Two brush motors and the splash skirts of a floor scrubber need a common carrier that rises and falls with the brushes. 400 a year.

Datum: centre line x, drive axle y (forward negative), floor z, with the carrier raised. All items are on both sides.

- Motors stand on z 105 at (±131, −315): Ø40 pilot, four M6 on Ø62 at 45°.
- Water nozzle, M10, at (±131, −256).
- Lift brackets, 4.76 thick, centred on x ±178, with 16 long tenons at y −325 and −257.
- Side skirt holder along (283, −436) to (257, −216): M6 at 87 and 153 from its front end, z 126; its inner face lies 4.5 inside that line.
- Front skirt along (168, −478) to (259, −393): M5 22 from each end, z 76; its inner face lies 1.5 inside that line.
- Floor pushes up 98 N per brush; motor torque peaks at 12 N m.
- Constantly wet with detergent.

The skirts need upright faces above and below the motors' level, and everything else needs a flat plate. One folded sheet gives both. I use 3.04 mm stainless 304, because coating wears off where water and grit are thrown at it; it is still powder coated.

Each flank folds up to z 142 for the side skirt holder. Each front corner folds down to z 62 for the front skirt. Both fold lines run parallel to their skirts, so skirts and holders stay flat.

Bending is small. 98 N acting 47 mm inside the lift bracket gives 4.6 N m. On the section through the motor's pilot hole and the nozzle's, with about 210 mm of metal left, that is 14 MPa.

The 40.2 mm pilot holes centre the motors, so the screws need only clamp. These holes must be masked before powder coating: 0.06 to 0.1 mm of coat a side would take up most or all of their 0.2 mm play. Slots with 0.25 mm play take the brackets' tenons and hold them in place for welding.

The model, in FreeCAD:

```python
"""Deck. Stainless plate: its flanks are folded up for the skirt holders, its front corners down for the front skirts.
Here z = 0 is the plate's underside, which lies 102 above the floor; x and y are the brief's."""

import math
import FreeCAD as App
import Part
from FreeCAD import Vector

THICK = 4.76
MEDIUM = 3.04
RUBBER = 3
BEND_R = {MEDIUM: 3.2}
FRAME_X = 194
TAB_PLAY = 0.25
LINK = 150
LINK_TILT = 7.3
DECK_PIVOT = (-440, 140)
SIDE_PLAY = 0.5
BUSH_FLANGE = (20, 4)
LINK_X = FRAME_X - SIDE_PLAY - BUSH_FLANGE[1] - THICK
EAR_X = LINK_X - BUSH_FLANGE[1] - SIDE_PLAY - THICK
BRUSH_X = 131
BRUSH_Y = -315
PLATE_Z = 102
GEARBOX_PCD = 62
FEED_R = 59
EAR_FOOT = 100
TENON = 16
SIDE_SKIRT = ((283, -436), (257, -216))
FRONT_SKIRT = ((168, -478), (259, -393))
HOLDER_FOOT = 62
FRONT_SKIRT_LENGTH = math.dist(*FRONT_SKIRT)
HOLDER_TAB = (55, 175)
HOLDER_TOP = 148
HOLDER_SCREW_Z = 126
SKIRT_SCREW_Z = 76
SKIRT_SCREW_END = 22


def sin(degrees):
    return math.sin(math.radians(degrees))


def cos(degrees):
    return math.cos(math.radians(degrees))


def rounded(points):
    """Lines through (x, y) or (x, y, corner radius)."""
    spots, ends, edges = [Vector(p[0], p[1], 0) for p in points], [], []
    for k, (p, here) in enumerate(zip(points, spots)):
        if len(p) < 3 or not p[2]:
            ends.append((here, None, here))
            continue
        u, v = (spots[k - 1] - here).normalize(), (spots[(k + 1) % len(spots)] - here).normalize()
        half = u.getAngle(v) / 2
        reach = p[2] / math.tan(half)
        ends.append((here + u * reach, here + (u + v).normalize() * (p[2] / math.sin(half) - p[2]), here + v * reach))
    for k, (first, middle, last) in enumerate(ends):
        if middle is not None:
            edges.append(Part.Arc(first, middle, last).toShape())
        following = ends[(k + 1) % len(ends)][0]
        if (following - last).Length > 1e-6:
            edges.append(Part.LineSegment(last, following).toShape())
    return Part.Wire(edges)


def outline(points):
    return Part.Face(rounded(points))


def holes(d, plane, spots, depth):
    """Round holes that go down from each spot of a plane."""
    down = plane.Rotation.multVec(Vector(0, 0, -1))
    return [Part.makeCylinder(d / 2, depth, plane.multVec(spot), down) for spot in spots]


def circle_of(count, diameter, start=0):
    return [Vector(diameter / 2 * cos(start + 360 * k / count), diameter / 2 * sin(start + 360 * k / count), 0) for k in range(count)]


def upright(start, end):
    """The wall that stands on a line of the plan: x runs along it, y up, and z to its right."""
    way = Vector(end[0] - start[0], end[1] - start[1], 0).normalize()
    up = Vector(0, 0, 1)
    return App.Placement(Vector(start[0], start[1], 0), App.Rotation(way, up, way.cross(up)))


def flange(start, end, t, leg, angle=90):
    """Bends a leg up, or down by a negative angle, from the edge of a sheet that lies on z = 0, left of start to end.
    leg is its outline along the edge and out from the bend."""
    edge, length, r = upright(start, end), math.dist(start, end), BEND_R[t]
    hinge = edge.multVec(Vector(0, t + r if angle > 0 else -r, 0))
    axis = edge.Rotation.multVec(Vector(-math.copysign(1, angle), 0, 0))
    section = outline([(0, 0), (length, 0), (length, t), (0, t)])
    section.Placement = edge
    sheet = outline(leg).extrude(Vector(0, 0, t))
    sheet.Placement = edge.multiply(App.Placement(Vector(0, t, 0), App.Rotation(Vector(1, 0, 0), 90)))
    sheet.rotate(hinge, axis, abs(angle))
    return [section.revolve(hinge, axis, abs(angle)), sheet]


def lip(length, height, radius=4):
    """A leg with round corners."""
    return [(0, 0), (length, 0), (length, height, radius), (0, height, radius)]


def on_wall(wall, u, depth):
    spot = wall.multVec(Vector(u, 0, -depth))
    return spot.x, spot.y


def tenons():
    return [DECK_PIVOT[0] + LINK * cos(LINK_TILT) + way * (EAR_FOOT / 2 - TENON) for way in (-1, 1)]


# The middle planes of the skirts
bend, flank, corner = RUBBER / 2 + MEDIUM + BEND_R[MEDIUM], upright(*SIDE_SKIRT), upright(*FRONT_SKIRT)
a, b = (on_wall(corner, u, bend) for u in (0, FRONT_SKIRT_LENGTH))
c, d = (on_wall(flank, u, bend + MEDIUM) for u in (HOLDER_TAB[0] + 12, HOLDER_TAB[1]))
brush, t = Vector(BRUSH_X, BRUSH_Y, MEDIUM), MEDIUM + BEND_R[MEDIUM]
level = App.Placement()

plate = outline([(0, -448), (135, -448, 20), a, b, (b[0] - 4, b[1] + 5), c, d, (d[0] - 12, d[1] + 4), (200, -186, 40), (0, -186)])
deck = plate.extrude(Vector(0, 0, MEDIUM))
legs = flange(a, b, MEDIUM, lip(FRONT_SKIRT_LENGTH, PLATE_Z + MEDIUM - HOLDER_FOOT - t), -90)
legs += flange(c, d, MEDIUM, lip(math.dist(c, d), HOLDER_TOP - 6 - PLATE_Z - t))
deck = deck.multiFuse(legs).removeSplitter()

cuts = holes(40.2, level, [brush], MEDIUM)
cuts += holes(6.6, level, [brush + spot for spot in circle_of(4, GEARBOX_PCD, 45)], MEDIUM)
cuts += holes(10.5, level, [brush + Vector(0, FEED_R, 0)], MEDIUM)
cuts += holes(6.6, flank, [Vector(u, HOLDER_SCREW_Z - PLATE_Z, -RUBBER / 2 - MEDIUM) for u in (HOLDER_TAB[0] + 32, HOLDER_TAB[1] - 22)], MEDIUM)
cuts += holes(5.5, corner, [Vector(u, SKIRT_SCREW_Z - PLATE_Z, -RUBBER / 2) for u in (SKIRT_SCREW_END, FRONT_SKIRT_LENGTH - SKIRT_SCREW_END)], MEDIUM)
width, length = THICK + 2 * TAB_PLAY, TENON + 2 * TAB_PLAY
for y in tenons():
    cuts.append(Part.makeBox(width, length, MEDIUM, Vector(EAR_X + THICK / 2 - width / 2, y - length / 2, 0)))
deck = deck.cut(cuts)
deck = deck.fuse(deck.mirror(Vector(0, 0, 0), Vector(1, 0, 0))).removeSplitter()

result = deck
Part.show(result)
```
